This is the bone of a humanoid's left forearm, 150 a year and as many mirrored, which carries 5 kg held 110 mm beyond the wrist and up to 12 N m of twist. From the forearm's roll axis, with x forward, y outward and z up, the roll drive's output faces down at z = 3, with a 20 mm pilot bore and four M2.5 threads and two 2 mm dowels on a 14.4 mm circle; a wrist drive, 46 mm across with four M3 threads on a 41 mm circle, has its front face at y = 18.5, z = -49. Its output turns a crank with a 24 mm hub and, from y = 22.3 to 25.5, a 20 mm arm that points forward and swings 60° each way; a 4 mm lead, whose plug passes a 6 mm bore, comes down the roll axis. The wrist block pivots at z = -120 on a 5 mm trunnion in a 7 mm bush, fills y = ±25.7 and sweeps 44.5 mm; an inner support bolts on at x = ±20, y = -25.8, z = -69.5, a link outside the block comes to x = 5.5, and the cover leaves 30.8 mm each side and screws on at y = 12, (x 20, z -27) and (x -16, z -14).

Both drives and the pivot must stay in line, so I mill the bone in one piece from 7075. A 6 mm plate bolts to the roll output, and a 10 mm web runs down the outer side. The wrist drive sits in a 46 mm bore in the web, against 3.5 mm of metal that takes its screws.

Below z = -75 the block needs the room, so only a tongue goes on, between y = 25.8 and 30.5. It lies mostly behind the pivot, because the link comes to x = 5.5 in front. Its root is 4.7 mm thick and 18 mm wide. If both supports share the load sideways, each takes 24.5 N at 45 mm: 1.1 N m on 66 mm³, or 17 MPa. The hand's 110 mm adds a pull of about 100 N, or 1 MPa. The 12 N m of twist loads the root harder: across 55 mm it puts 218 N fore or aft on each support, and at 45 mm that is 9.8 N m on 254 mm³, or 39 MPa, which makes 57 MPa with the rest. The tip is thinned to 3.5 mm for the bush and a screw head.

Two 9 mm posts reach across to the inner support, which goes on after the block. The twist's 218 N acts 50.5 mm below them, so each takes 275 N up or down and 109 N fore or aft, 296 N together. At 39.5 mm from the web that is 11.7 N m on 71.6 mm³, or 163 MPa. The 5 kg adds half of its 100 N pull at 39.5 mm and half of its 24.5 N at 50.5 mm, 2.6 N m on each post. With the twist that makes 14.1 N m, or 197 MPa: two fifths of the yield of 7075-T6, near 500 MPa.

A load that keeps reversing is harder on the posts: even smooth 7075-T6 stands only about 160 MPa without end, and their roots are drawn sharp. They must get a 1 mm fillet at the web, which just clears the wrist drive. One bone must then bear the full load, reversed, as often as the arm will in its life, before the first batch is milled.

The part in FreeCAD (millimetres):

```python
"""Forearm frame left."""

import math
import FreeCAD as App
import Part
from FreeCAD import Vector

Y, Z = Vector(0, 1, 0), Vector(0, 0, 1)
M = {2.5: (0.45, 2.9, 0), 3: (0.5, 3.4, 6.72)}  # pitch, clearance hole, ISO 10642 head
SLIP = 0.04
FOREARM = 120


def ring_of(count, radius, first=0.0):
    return [(radius * math.cos(a), radius * math.sin(a)) for a in (math.radians(first + 360 * k / count) for k in range(count))]


def outline(y, *corners):
    """A face at y from its corners (x, z), or (x, z, radius) where a corner is rounded."""
    arcs, ends = [], []
    for k, corner in enumerate(corners):
        p, a, b = (Vector(c[0], y, c[1]) for c in (corner, corners[k - 1], corners[(k + 1) % len(corners)]))
        if len(corner) == 2:
            ends.append((p, p))
            arcs.append(None)
            continue
        u, v = (a - p).normalize(), (b - p).normalize()
        half = u.getAngle(v) / 2
        reach = corner[2] / math.tan(half)
        middle = p + (u + v).normalize() * (corner[2] * (1 / math.sin(half) - 1))
        ends.append((p + u * reach, p + v * reach))
        arcs.append(Part.Arc(ends[-1][0], middle, ends[-1][1]).toShape())
    edges = []
    for arc, a, b in zip(arcs, ends, ends[1:] + ends[:1]):
        if arc:
            edges.append(arc)
        if (a[1] - b[0]).Length > 1e-5:
            edges.append(Part.LineSegment(a[1], b[0]).toShape())
    return Part.Face(Part.Wire(edges))


def block(x0, x1, y0, y1, z0, z1):
    return Part.makeBox(x1 - x0, y1 - y0, z1 - z0, Vector(x0, y0, z0))


def along_y(d, x, z, y0, y1):
    """A cylinder along y between two heights."""
    return Part.makeCylinder(d / 2, y1 - y0, Vector(x, y0, z), Y)


def along_z(d, x, y, z0, z1):
    """A cylinder along z between two heights."""
    return Part.makeCylinder(d / 2, z1 - z0, Vector(x, y, z0), Z)


PILOT = 2

# roller: the output bearing's bore, outside and width; ring: the thickness of the plate that it is bolted to
MOD_D = dict(d=46, roller=(20, 36, 8), ring=3.5, count=4, ring_m=3, ring_r=20.5, hub_d=24, hub_m=2.5, hub_r=7.2, pin=2, hub_bore=6.5)

HUB_TOP = 10
FOREARM_HUB = 3
WRIST_SEAT = Vector(0, 18.5, -49)
FOREARM_PLATE, FOREARM_WEB, TONGUE = (FOREARM_HUB - HUB_TOP, -1), (12, 22), (25.8, 29.3)
TONGUE_BACK = 30.5
TONGUE_STEP = 8 - FOREARM
WRIST_BUSH = 7
TONGUE_SCREWS = [(20, -69.5), (-20, -69.5)]  # M3 x 10
FOREARM_TO_FRAME = [(20, -27), (-16, -14)]  # M2.5 x 8

pivot, axis = -FOREARM, WRIST_SEAT.z

# plate under the hub, its sides tangent to the hub
hub_r = MOD_D["hub_d"] / 2
t = math.atan2(8, 18) - math.acos(hub_r / math.hypot(18, 8))
u, v = hub_r * math.cos(t), hub_r * math.sin(t)
z0, z1 = FOREARM_PLATE
right, left = Vector(u, v, z0), Vector(-u, v, z0)
sides = Part.makePolygon([right, Vector(18, 8, z0), Vector(18, FOREARM_WEB[1], z0),
                          Vector(-18, FOREARM_WEB[1], z0), Vector(-18, 8, z0), left])
arc = Part.Arc(left, Vector(0, -hub_r, z0), right).toShape()
plate = Part.Face(Part.Wire(sides.Edges + [arc])).extrude(Z * (z1 - z0))

# web
web = outline(FOREARM_WEB[0], (-18, z1), (-18, z0), (-25.5, -30, 20), (-25.5, -75, 5),
              (25.5, -75, 5), (25.5, -30, 20), (18, z0), (18, z1)).extrude(Y * (FOREARM_WEB[1] - FOREARM_WEB[0]))

# tongue
tongue = outline(FOREARM_WEB[1], (5.2, pivot - 5.2, 5.1), (4, -70, 2), (-2, -64, 2), (-10, -64, 2), (-10.5, -67.5, 3.2),
                 (-19, -67.5, 2), (-19, -76, 2), (-14, -80, 6), (-14, -104, 8),
                 (-3.5, pivot - 5.2, 5.1)).extrude(Y * (TONGUE_BACK - FOREARM_WEB[1]))
tongue = tongue.cut(block(-20, 20, FOREARM_WEB[1] - 1, TONGUE[0], pivot - 10, -75))
tongue = tongue.cut(block(-20, 20, TONGUE[1], TONGUE_BACK + 1, pivot - 10, TONGUE_STEP))

posts = [along_y(9, x, z, -TONGUE[0], FOREARM_WEB[0]) for x, z in TONGUE_SCREWS]

# hub: a pilot in the bearing's bore, dowel holes, screws, and the harness's way
hub = along_z(MOD_D["hub_d"], 0, 0, FOREARM_HUB - HUB_TOP, FOREARM_HUB)
pilot = along_z(MOD_D["roller"][0] - SLIP, 0, 0, FOREARM_HUB, FOREARM_HUB + PILOT)
hub = hub.fuse(pilot)

body = plate.fuse(web).fuse(tongue)
for piece in posts + [hub]:
    body = body.fuse(piece)

low, high = FOREARM_HUB - HUB_TOP - 0.1, FOREARM_HUB + PILOT + 0.1
hub_holes = [along_z(MOD_D["hub_bore"], 0, 0, low, high)]
for x, y in ring_of(MOD_D["count"] // 2, MOD_D["hub_r"], 360 / MOD_D["count"]):
    hub_holes.append(along_z(MOD_D["pin"] + 0.05, x, y, low, high))
for x, y in ring_of(MOD_D["count"], MOD_D["hub_r"], 180 / MOD_D["count"]):
    hub_holes.append(along_z(M[MOD_D["hub_m"]][1], x, y, low, high))
for hole in hub_holes:
    body = body.cut(hole)

# wrist seat: the sleeve that centres the module, the way for the next link's hub, and the ring of countersunk screws
floor = WRIST_SEAT.y
top = floor + MOD_D["ring"]
way = (MOD_D["roller"][0] + MOD_D["roller"][1]) / 2 + 1
body = body.cut(along_y(MOD_D["d"], 0, axis, floor - 7, floor))
body = body.cut(along_y(way, 0, axis, floor - 7, top + 0.1))
clear, sink = M[MOD_D["ring_m"]][1:]
depth = (sink - clear) / 2
for x, z in ring_of(MOD_D["count"], MOD_D["ring_r"], 180 / MOD_D["count"]):
    body = body.cut(along_y(clear, x, axis + z, floor - 0.1, top + 0.1))
    body = body.cut(Part.makeCone(clear / 2, sink / 2 + 0.1, depth + 0.1, Vector(x, top - depth, axis + z), Y))

body = body.cut(along_y(WRIST_BUSH, 0, pivot, 0, 40))

# tapped holes; a blind one is drilled three pitches deeper
pitch = M[3][0]
for x, z in TONGUE_SCREWS:
    body = body.cut(along_y(3, x, z, -TONGUE[0] - 0.1, -TONGUE[0] + 7.5))
    body = body.cut(along_y(3 - pitch, x, z, -TONGUE[0] - 0.1, -TONGUE[0] + 7.5 + 3 * pitch))
for x, z in FOREARM_TO_FRAME:
    body = body.cut(along_y(2.5, x, z, FOREARM_WEB[0] - 0.1, FOREARM_WEB[0] + 11))

result = body.removeSplitter()
Part.show(result)
```
